Oil enters and leaves a piston pump through this cover, which also holds the shaft's rear bearing. From its joint face, it seats a 40 mm bearing cup to 8 mm depth and takes a fixed valve plate, held from turning by a 4 mm pin 37 mm above the shaft, whose inlet and outlet slots lie on a 58 mm circle, with the centres of their rounded ends 66° from the horizontal; hoses to SAE J518 code 61 bolt to its two sides, 1 1/4 for the inlet and 3/4 for the outlet, and four M10 screws on 104 x 90 mm with two 4 mm dowels, one 56 mm toward the outlet and 27 mm below the shaft, the other 56 mm toward the inlet and 22 mm above it, fix it to the case. A control valve draws outlet oil through a port in the joint face, 41 mm toward the outlet and 46 mm above the shaft, sealed by a 5 x 1.5 mm O-ring; outlet pressure reaches 270 bar, the pistons push the cover off with 22 kN, and 1,500 covers are made a year.

Two flanged ports at right angles to the shaft ask for a block behind a plate. It is a ductile iron sand casting, parted through its axis.

I mill the oil galleries from the joint face, so the casting needs no core. The outlet gallery is 6 mm wide and 29.5 mm deep, the inlet 8 mm and 32 mm. Each meets a straight port bore centred 28 mm behind the face. The outlet gallery keeps 6 mm of iron between itself and the bearing seat.

The control valve's oil comes through a slanted 3 mm duct, about 50° off the shaft's direction. A drill would skid on the flat face at that angle, so a 90° spot, 5 mm across and inside the O-ring, lets it start within 5° of square.

The plate is 16 mm thick, and 15 mm under the screw heads. The screws carry 22.3 / 4 = 5.6 kN each on average from the pistons, and more on the outlet side.

The part in CadQuery (millimetres):

```python
"""Port cover. Z runs along the shaft, from the case into the cover, with the joint face at z = 132; Y is up, X toward the outlet."""

import math
import cadquery as cq

X = cq.Vector(1, 0, 0)
Z = cq.Vector(0, 0, 1)
STOCK, DRAFT = 2.5, 2  # the casting is parted in the upright plane through the shaft's axis
POINT = 140  # drill point
LEAD_IN, BREAK = 0.8, 0.4  # chamfers of seats, and of close bores and cut edges
HALF_W = 62
HALF_H = 65.5
JOINT_Z = 132
CORNER_X = 47
CORNER_Y = 49.5
CROWN = 0.025
BOLTS = [(x, y) for x in (52, -52) for y in (45, -45)]
BOLT_HOLE = 11
BOLT_SEAT = 18
DOWELS = [(56, -27), (-56, 22)]  # the cover fits one way only
COVER_DOWEL = (3.8, 8, 4.04, 7)
PLATE_DOWEL = (3.8, 7.5, 3.98, 6.5)
REAR_BEARING = dict(bore=17, outside=40, width=13.25, cone=12, cup=11, roller=5.4, rollers=14, angle=13.134, lean=11.054, apex=-66.056, reach=74.325)  # 30203
REAR_SEAT_Z = 140
REAR_SEAT_D = REAR_BEARING["outside"] - 0.03
KIDNEY_R = 29
KIDNEY_ARC = 66
PLATE_PIN = (0, 37)
COVER_T, PORT_X, PORT_Z, PORT_END_X, PORT_TAP = 16, 66, 160, 22, (8.5, 20, 10, 17)
OUTLET, INLET = (1, 19, 47.6, 22.2), (-1, 32, 58.7, 30.2)
GALLERIES, SHAFT_ROOM = ((0, 6, 29.5), (180, 8, 32)), (34, 11)
VALVE_X = 41
PORT_D = 3
FEED_Y = 46


def polar(r, angle):
    return r * math.cos(math.radians(angle)), r * math.sin(math.radians(angle))


def turned(outline, at, along=Z):
    tool = cq.Workplane("XZ").polyline(outline).close().revolve(360, (0, 0, 0), (0, 1, 0))
    return tool.val().moved(cq.Plane(at, normal=along).location)


def drilled(at, along, d, depth, thread=0, thread_depth=0, flat=False):
    tip = 0 if flat else d / 2 / math.tan(math.radians(POINT / 2))
    mouth = [(thread / 2, 0), (thread / 2, thread_depth), (d / 2, thread_depth)] if thread else [(d / 2, 0)]
    return turned([(0, 0), *mouth, (d / 2, depth), (0, depth + tip)], at, along)


def lead_in(at, along, d, size):
    return turned([(0, 0), (d / 2 + size, 0), (d / 2 - size, 2 * size), (0, 2 * size)], at, along)


def rounded(corners):
    """A closed wire from corners (x, y) or (x, y, radius)."""
    face = cq.Face.makeFromWires(cq.Wire.makePolygon([cq.Vector(c[0], c[1], 0) for c in corners], close=True))
    for x, y, r in (c for c in corners if len(c) == 3):
        corner = min(face.Vertices(), key=lambda v: (v.Center() - cq.Vector(x, y, 0)).Length)
        face = face.fillet2D(r, [corner])
    return face.outerWire()


def mirrored(half):
    return half + [(-c[0], *c[1:]) for c in reversed(half) if c[0]]


def quartered(quarter):
    return mirrored([(c[0], -c[1], *c[2:]) for c in reversed(quarter)] + quarter)


def drafted_ends(front, back, half_width):
    """The slab between two cast end faces, which rise toward the parting."""
    rise = half_width * math.tan(math.radians(DRAFT))
    outline = mirrored([(0, front - rise), (2 * half_width, front + rise), (2 * half_width, back - rise), (0, back + rise)])
    return cq.Workplane("XZ").polyline(outline).close().extrude(100, both=True)


def kidney(start, end, width, depth):
    middle, inner, outer = (start + end) / 2, KIDNEY_R - width / 2, KIDNEY_R + width / 2

    def tip(angle, way):
        (x, y), (dx, dy) = polar(KIDNEY_R, angle), polar(width / 2, angle + way * 90)
        return x + dx, y + dy

    return (
        cq.Workplane("XY", origin=(0, 0, JOINT_Z))
        .moveTo(*polar(outer, start))
        .threePointArc(polar(outer, middle), polar(outer, end))
        .threePointArc(tip(end, 1), polar(inner, end))
        .threePointArc(polar(inner, middle), polar(inner, start))
        .threePointArc(tip(start, -1), polar(outer, start))
        .close()
        .extrude(depth)
    )


JOINT_OUTLINE = quartered([(HALF_W, CORNER_Y, 6), (CORNER_X, HALF_H - CROWN * CORNER_X, 6), (0, HALF_H)])
DUCT_MOUTH, DUCT_END = cq.Vector(VALVE_X, FEED_Y, JOINT_Z), cq.Vector(*polar(KIDNEY_R + 2, 48), PORT_Z - 2)  # steep enough to open inside its O-ring
COVER_DUCT = DUCT_MOUTH + (DUCT_MOUTH - DUCT_END).normalized() * 1.8, DUCT_END
DUCT_SPOT = 5  # a 90 degree spot inside the O-ring: the drill starts square on its flank


def port_bolts(port):
    side, _, upright, along = port
    return [(side * PORT_X, y * upright / 2, PORT_Z + z * along / 2) for y, z in ((1, 1), (1, -1), (-1, -1), (-1, 1))]


def across(x, z, corners):
    """A rounded section that stands across the ports' axis."""
    return rounded(corners).moved(cq.Plane.named("YZ", (x, 0, z)).location)


def cover_casting():
    front, back = JOINT_Z - STOCK, JOINT_Z + COVER_T
    pads = ((PORT_X + STOCK, 35, 24, 20, 9), (40, 35.8, 24.6, 20, 9), (0, 41, 26.6, 7.5, 5.4), (-PORT_X - STOCK, 39, 25, 6, 5))  # x, half sizes, corner cuts
    # blends between the plate and the block of the ports
    blends = cq.Solid.makeLoft(
        [across(x, back + (HALF_W - abs(x)) * math.tan(math.radians(DRAFT)), mirrored([(y + 7, -0.5), (y + 0.3, 0.3, 3), (y - 0.7, 6)]))
         for x, y, *_ in pads],
        True,
    )
    outline = cq.Workplane("XY").add(rounded(JOINT_OUTLINE)).toPending().extrude(PORT_Z)
    block = cq.Solid.makeLoft(
        [across(x, PORT_Z, quartered([(y, z - dz, 6), (y - dy, z, dy)])) for x, y, z, dy, dz in pads],
        True,
    )
    return drafted_ends(front, back, HALF_W).union(cq.Workplane(obj=blends)).intersect(outline).union(cq.Workplane(obj=block))


joint = cq.Workplane("XY", origin=(0, 0, JOINT_Z))
cover = (
    cover_casting()
    .intersect(joint.box(2 * PORT_X, 200, 100, centered=(True, True, False)))
    .cut(joint.circle(REAR_SEAT_D / 2).extrude(REAR_SEAT_Z - JOINT_Z))
    .cut(drilled((0, 0, JOINT_Z), Z, *SHAFT_ROOM, flat=True))
    .cut(lead_in((0, 0, JOINT_Z), Z, REAR_SEAT_D, LEAD_IN))
)
for middle, width, depth in GALLERIES:
    cover = cover.cut(kidney(middle - KIDNEY_ARC, middle + KIDNEY_ARC, width, depth))
for port in (OUTLET, INLET):
    side, bore = port[:2]
    inward = X * -side
    cover = cover.cut(drilled((side * PORT_X, 0, PORT_Z), inward, bore, PORT_X - PORT_END_X, flat=True))
    cover = cover.cut(lead_in((side * PORT_X, 0, PORT_Z), inward, bore, BREAK))
    for at in port_bolts(port):
        cover = cover.cut(drilled(at, inward, *PORT_TAP))
        cover = cover.cut(lead_in(at, inward, PORT_TAP[2], BREAK))
for at in BOLTS:
    cover = cover.cut(drilled((*at, JOINT_Z), Z, BOLT_HOLE, COVER_T))
    cover = cover.cut(drilled((*at, JOINT_Z + COVER_T - 1), Z, BOLT_SEAT, 50))
for at in DOWELS:
    cover = cover.cut(drilled((*at, JOINT_Z), Z, *COVER_DOWEL))
cover = cover.cut(drilled((*PLATE_PIN, JOINT_Z), Z, *PLATE_DOWEL))
cover = cover.cut(turned([(0, 0), (DUCT_SPOT / 2, 0), (0, DUCT_SPOT / 2)], DUCT_MOUTH))
start, end = COVER_DUCT
cover = cover.cut(drilled(start, end - start, PORT_D, (end - start).Length))

result = cover
```
